We need the large gear of a robot's first axis, which turns a hollow reducer's input; 200 a year. Heights count from the input's seat face.

The seat is 104 mm across, with a 72 mm centring collar 6 mm high and six M5 threads on a 90 mm circle. A fixed 60 mm tube passes through the middle. The mating pinion has 22 straight teeth of module 2, thinned by 0.12 mm and case-hardened. Its axis is 100 mm away and its teeth run from −2 to 18 mm.

The chamber is 170 mm in diameter and closes 26 mm above the seat. It is greased and sealed. The gear passes 27 N m continuously and 67 N m at peak, in both directions, at up to about 1,160 rpm.

The centre distance settles the teeth: 100 mm at module 2 means 100 teeth in the pair, and the pinion has 22, so this gear has 78. Its outside diameter is 160 mm, 5 mm clear of the chamber all round.

At 67 N m the tooth force is 67 / 0.078 = 860 N. With a 16 mm face that bends the teeth at only about 60 MPa, so wear matters more than strength. Case-hardening steel 16MnCr5 gives the flanks the same hard skin as the pinion's. The blank is turned, hobbed and drilled soft, then hardened, and the 72 mm bore is ground to run true on the collar.

The gear is a flat disc without a hub. Its 16 mm lie inside the pinion's face at both ends, and M5 screw heads on top reach 21 mm, below the 26 mm roof. The teeth are thinned by 0.12 mm so that the pair never binds.

The part in FreeCAD (millimetres):

```python
"""J1 centre gear."""

import math
import FreeCAD as App
import Part
from FreeCAD import Vector

CLEARANCE = 5.5  # M5

# J1_WHEEL
MODULE = 2
TEETH = 78
BACKLASH = 0.12
WIDTH = 16
BORE = 72


def polar(r, angle):
    return Vector(r * math.cos(math.radians(angle)), r * math.sin(math.radians(angle)), 0)


def ring(d, count, first=0):
    return [polar(d / 2, first + k * 360 / count) for k in range(count)]


def lead_in(d, level, way, c=0.5):
    """Chamfers the mouth of a bore that opens toward way."""
    return Part.makeCone(d / 2 + c, d / 2, c, Vector(0, 0, level), Vector(0, 0, -way))


def teeth(module, count, backlash):
    """A 20 degree involute wheel with a tooth on +x."""
    pitch, angle = module * count / 2, math.radians(20)
    base, root, tip = pitch * math.cos(angle), pitch - 1.25 * module, pitch + module

    def involute(a):
        return math.tan(a) - a

    def half(r):
        return math.degrees((math.pi * module / 2 - backlash) / (2 * pitch) + involute(angle) - involute(math.acos(base / r)))

    def flank(points):
        curve = Part.BSplineCurve()
        curve.interpolate(points)
        return curve.toShape()

    radii = [root + (tip - root) * k / 4 for k in range(5)]
    edges = []
    for k in range(count):
        at, step = k * 360 / count, 360 / count
        edges.append(flank([polar(r, at - half(r)) for r in radii]))
        edges.append(Part.Arc(*[polar(tip, at + way * half(tip)) for way in (-1, 0, 1)]).toShape())
        edges.append(flank([polar(r, at + half(r)) for r in reversed(radii)]))
        edges.append(Part.Arc(*[polar(root, at + a) for a in (half(root), step / 2, step - half(root))]).toShape())
    return Part.Face(Part.Wire(edges))


gear = teeth(MODULE, TEETH, BACKLASH).extrude(Vector(0, 0, WIDTH))
gear = gear.cut(Part.makeCylinder(BORE / 2, WIDTH))
gear = gear.cut(lead_in(BORE, 0, -1))
gear = gear.cut(lead_in(BORE, WIDTH, 1))
for spot in ring(90, 6):
    gear = gear.cut(Part.makeCylinder(CLEARANCE / 2, WIDTH, spot))

result = gear
Part.show(result)
```
